When the thumb sheds the tips of a hand-held pipette, a push of up to 21 N comes down a rod beside the neck and must reach a round sleeve on the neck's axis, over a 10 mm stroke and with the sleeve turned to any angle. Measured from the grip's lower edge and the neck's axis, the 3 mm rod stands 17.6 mm in front and ends 4.5 mm below the edge, in a 6.4 mm wide notch with a clip on the rod 11.4 mm above the edge; the sleeve's top lies 18 mm below, 18.2 mm across, with a central spigot 13.4 mm across and 1.5 mm high, and between them hangs a coupling nut, 20.6 mm across and 12.8 mm long. Holding the part down must bare the nut for fingers from behind, and the part must then leave the rod without tools; 10,000 a year are needed, wiped with 70% ethanol or dilute bleach.

The part carries a push sideways from rod to sleeve and gets out of the nut's way for service. I make it a cup round the nut, moulded in PC-ABS with walls of about 1.5 mm.

The floor lies flat on the sleeve. Its 13.7 mm hole runs round the 13.4 mm spigot, so the sleeve can turn beneath it.

The rod pushes 17.6 mm off the axis, which can tip the cup with up to 21 x 17.6 = 370 N mm. A socket 15 mm deep turns that into at most about 25 N sideways at each end of the rod's hold. The socket rises through the notch and stops 0.9 mm under the clip. Its bore widens from 3.08 to 3.34 mm, so it slips off the rod and off the mould's core.

The front reaches 20.5 mm forward to enclose the socket. The back rim is cut down to 6.3 mm below the edge. Pressed down 10 mm, it lies at 16.3 mm, past the nut's lower end.

CAD program (CadQuery, mm):

```python
"""Ejector collar."""

import math
import cadquery as cq

SIDES = (-1, 1)
SADDLE_Z = 12
ROD_D = 3
ROD_Y = -17.6
ROD_Z = (-4.5, 93.5)
COLLAR = [(-18, 9.6, 9.6, 0.55), (-13, 11.9, 14.8, 0.52), (-6.5, 12.6, 19.7, 0.43), (-0.6, 12.7, 20.5, 0.4)]  # height, radius, reach to the front, its fullness
SOCKET_D, SOCKET_TOP = 5.4, SADDLE_Z - 1.5  # the collar's socket, 15 deep
HEAD_WALL = 1.5
SPIGOT_D = 13.4


def post(x, y, d, tip, root, draft):
    """A round boss or hole along z, d across at its tip and wider toward its root."""
    length = abs(root - tip)
    root_r = d / 2 + length * math.tan(math.radians(draft))
    return cq.Workplane(obj=cq.Solid.makeCone(d / 2, root_r, length, cq.Vector(x, y, tip), cq.Vector(0, 0, root - tip)))


def quarter(half, tip, full, z):
    """Control points of a curve from (half, 0) to (0, tip); full: 0.55 is an ellipse, 1 nearly square."""
    points = [(half, 0), (half, full * tip), (full * half, tip), (0, tip)]
    return [cq.Vector(x, y, z) for x, y in points]


def arch(half, *shape):
    return [cq.Edge.makeBezier(quarter(s * half, *shape)) for s in SIDES]


def egg(half, front, back, z, full=0.55):
    return cq.Wire.assembleEdges(arch(half, -front, full, z) + arch(half, back, 0.55, z))


def collar_body(inset=0):
    sections = [egg(r - inset, front - 1.25 * inset, r - inset, z + 0.1 * inset, full) for z, r, front, full in COLLAR]
    return cq.Workplane(obj=cq.Solid.makeLoft(sections))


def collar_notch():
    """Bares the nut at the back."""
    return (
        cq.Workplane("YZ")
        .polyline([(-3, -6.3), (20, -6.3), (20, 1), (-3.5, 1)])
        .close()
        .extrude(20, both=True)
        .edges("|X and <Z")
        .fillet(1.5)
    )


floor, socket = COLLAR[0][0], post(0, ROD_Y, SOCKET_D, SOCKET_TOP, COLLAR[0][0], 0.5)
floor_slab = cq.Workplane("XY", origin=(0, 0, floor - 1)).box(60, 60, HEAD_WALL + 1, centered=(True, True, False))
cavity = collar_body(HEAD_WALL).cut(floor_slab).cut(socket)
socket_top = (
    cq.Workplane("XY", origin=(0, ROD_Y, COLLAR[-1][0] - 1))
    .box(10, 10, 20, centered=(True, True, False))
    .intersect(socket)
)
spigot_hole = cq.Workplane("XY", origin=(0, 0, floor)).circle((SPIGOT_D + 0.3) / 2).extrude(2)

result = (
    collar_body()
    .cut(cavity)
    .union(socket_top)
    .cut(spigot_hole)
    .cut(post(0, ROD_Y, ROD_D + 0.08, ROD_Z[0], SOCKET_TOP, 0.5))
    .cut(collar_notch())
)
```
